Back plate of a torch lifter: it joins two end plates and bolts to a cutter's boom.

Datum: x from the lead screw, z from the lower end plate's underside, mm.
- Head plate behind: M4 at x ±11.5, z 84 and 128; covers z 78 to 134.
- End plates in front: M3 at x ±12, z 3 and 167.5; top at z 175.
- A 62 wide cover closes against the front, 1 past the end plates.
- Two limit switches in front, at x 18.4, z 21.7 and 144.3: M2 screws 9.5 apart in height, with 1 of sideways setting.
- A 16 panel socket at x 47, z 68, from the front. Its flange is 19 across. Its plug begins 6 behind the flange; the nut is 2 thick.
- Over it a 31 x 56 box, with 2.9 screws from behind at z 46 and 90.
- Load: 270 N upward at the torch, 97 in front of the rear face.
- 300 a year.

The plate ties its neighbours together in one plane, so it is a flat 5 mm blank of 6061-T6. It is laser cut, then milled for its holes, slots and recess, and anodised black.

Its body is 62 mm wide and 181 mm high. It passes each end plate by 3 mm, so the cover's ends close against it. An ear carries the socket and box.

Screws enter from both faces and are countersunk: the four M4 from the front, clear of the moving slide, and the four M3 from behind.

Slots of 4.5 x 2.5 mm let the switches move 1.25 mm each way.

Wall and nut would take 7 mm of the socket's thread, where the plug leaves 6. A recess 2 mm deep brings this to 5.

The torch load gives 270 x 97 = 26 N·m. Over the 44 mm between screw rows that is about 300 N for each M4 screw.

The part in CadQuery (millimetres):

```python
"""Lifter base. The brief's z runs along y here; the rear face is on z = 0, and the front on z = BASE_T."""

import cadquery as cq

Z_STROKE = (-10, 90)
OVERRUN = 4  # from a limit switch of the lifter to its hard stop; the motor coasts 2
Z_RANGE = Z_STROKE[0] - OVERRUN, Z_STROKE[1] + OVERRUN
GX_HOLE = 16.2
LIFT_W = 62
BASE_T = 5
END_T = 6
TOP_T = 15
SLIDE_H = 46
SLIDE_Z = END_T - Z_RANGE[0]
TOP_Z = SLIDE_Z + Z_RANGE[1] + SLIDE_H
LIFT_H = TOP_Z + TOP_T
CAM_W = 8
END_SCREWS_X = (-12, 12)
END_ZS = (END_T / 2, LIFT_H - TOP_T / 2)
BASE_SCREWS = [(x, z) for x in (-11.5, 11.5) for z in (84, 128)]
LIMIT_PITCH = 9.5
LIMIT_SLOT = (4.5, 2.5)
LIMIT_X, LIMIT_TRIP = CAM_W / 2 + 14.4, 11.7  # a switch opens when the slide's end is LIMIT_TRIP past its middle
LIMIT_ZS = SLIDE_Z + Z_STROKE[0] + LIMIT_TRIP, SLIDE_Z + Z_STROKE[1] + SLIDE_H - LIMIT_TRIP
LIMIT_SCREWS = [(LIMIT_X, z + s * LIMIT_PITCH / 2) for z in LIMIT_ZS for s in (-1, 1)]
BOX_W = 32
BOX_H = 56
BOX_Z = 68
BOX_R = 8
BOX_X = (LIFT_W + BOX_W) / 2
BOX_SCREWS = (-22, 22)
CLEAR = {3: 3.4, 4: 4.5}
SINK = {3: 6.72, 4: 8.96}  # ISO 10642 heads
BASE_SPARE, SOCKET_RECESS = 3, (20, 2)  # the base passes the end plates

base = (
    cq.Workplane("XY")
    .moveTo(0, LIFT_H / 2)
    .rect(LIFT_W, LIFT_H + 2 * BASE_SPARE)
    .extrude(BASE_T)
    .moveTo(BOX_X, BOX_Z)
    .rect(BOX_W, BOX_H)
    .extrude(BASE_T)
)
base = base.edges("|Z and >X").fillet(BOX_R)
base = base.edges("|Z").filter(lambda e: abs(e.Center().x) < LIFT_W / 2 + 1).fillet(4.5)

base = (
    base.faces(">Z")
    .workplane(origin=(0, 0, BASE_T))
    .pushPoints([(BOX_X, BOX_Z)])
    .cboreHole(GX_HOLE, SOCKET_RECESS[0], SOCKET_RECESS[1])
    .pushPoints(LIMIT_SCREWS)
    .slot2D(*LIMIT_SLOT)
    .cutThruAll()
    .pushPoints(BASE_SCREWS)
    .cskHole(CLEAR[4], SINK[4], 90)
    .pushPoints([(BOX_X, BOX_Z + z) for z in BOX_SCREWS])
    .hole(CLEAR[3])
)

# y points down on the rear face's workplane
base = (
    base.faces("<Z")
    .workplane(origin=(0, 0, 0))
    .pushPoints([(x, -z) for x in END_SCREWS_X for z in END_ZS])
    .cskHole(CLEAR[3], SINK[3], 90)
)

result = base
```
